- Brings a gas sample from a nitriding chamber up through its insulated lid to a sampling cock.
- Datum: the lid's upper face; heights are from there.
- It is fixed gas-tight in a 14 mm hole in the lid plate, which reaches down to −25 mm.
- Lower down it passes the hot floor of the lid's insulation, whose underside is at −231. A bellows seals it there: its collar fits a 14 mm pipe between −155 and −145, and its lower cuff ends at −235.
- The pipe must open clear of that cuff.
- Above, a compression fitting for 14 mm tube has its mouth at +79 and takes 14 mm of pipe.
- Ammonia, hydrogen and nitrogen, up to 580 °C at the lower end and 100 mbar.
- 30 a year.

All three neighbours take a 14 mm tube, so a straight length of standard tube does the job. Hot ammonia rules out copper. I choose stainless 316, which also welds to the lid and the bellows.

The wall is 1.5 mm. At 100 mbar it carries next to no stress; it is there for the welds and for the grip of the compression ring. The 11 mm bore is ample for a sample.

The upper end goes to the bottom of the fitting's socket, at +93 mm. The lower end is at −251, which is 16 mm beyond the bellows' cuff, so the sample comes from the chamber and not from the pocket inside the bellows. That makes 344 mm.

The tube is sawn square at both ends. It needs no thread or bend, as the fitting grips it plain.

The part in FreeCAD (millimetres):

```python
"""Sample pipe, upright, with its lower end on z = 0, which is 251 under the lid's upper face.

PLUG_Z, PIPE_Z and SAMPLE_Z are heights above the floor that the furnace stands on; the lid's upper face is at 1826 there.
"""

import FreeCAD as App
import Part
from FreeCAD import Vector

TUBE_D = 14
TUBE_BORE = 11
PLUG_Z = 1595
PIPE_Z = PLUG_Z - 20
SAMPLE_Z = 1935
SOCKET = 14
TEE = 30

h = SAMPLE_Z - TEE + SOCKET - PIPE_Z

tube = Part.makeCylinder(TUBE_D / 2, h)
bore = Part.makeCylinder(TUBE_BORE / 2, h)

result = tube.cut(bore)
Part.show(result)
```
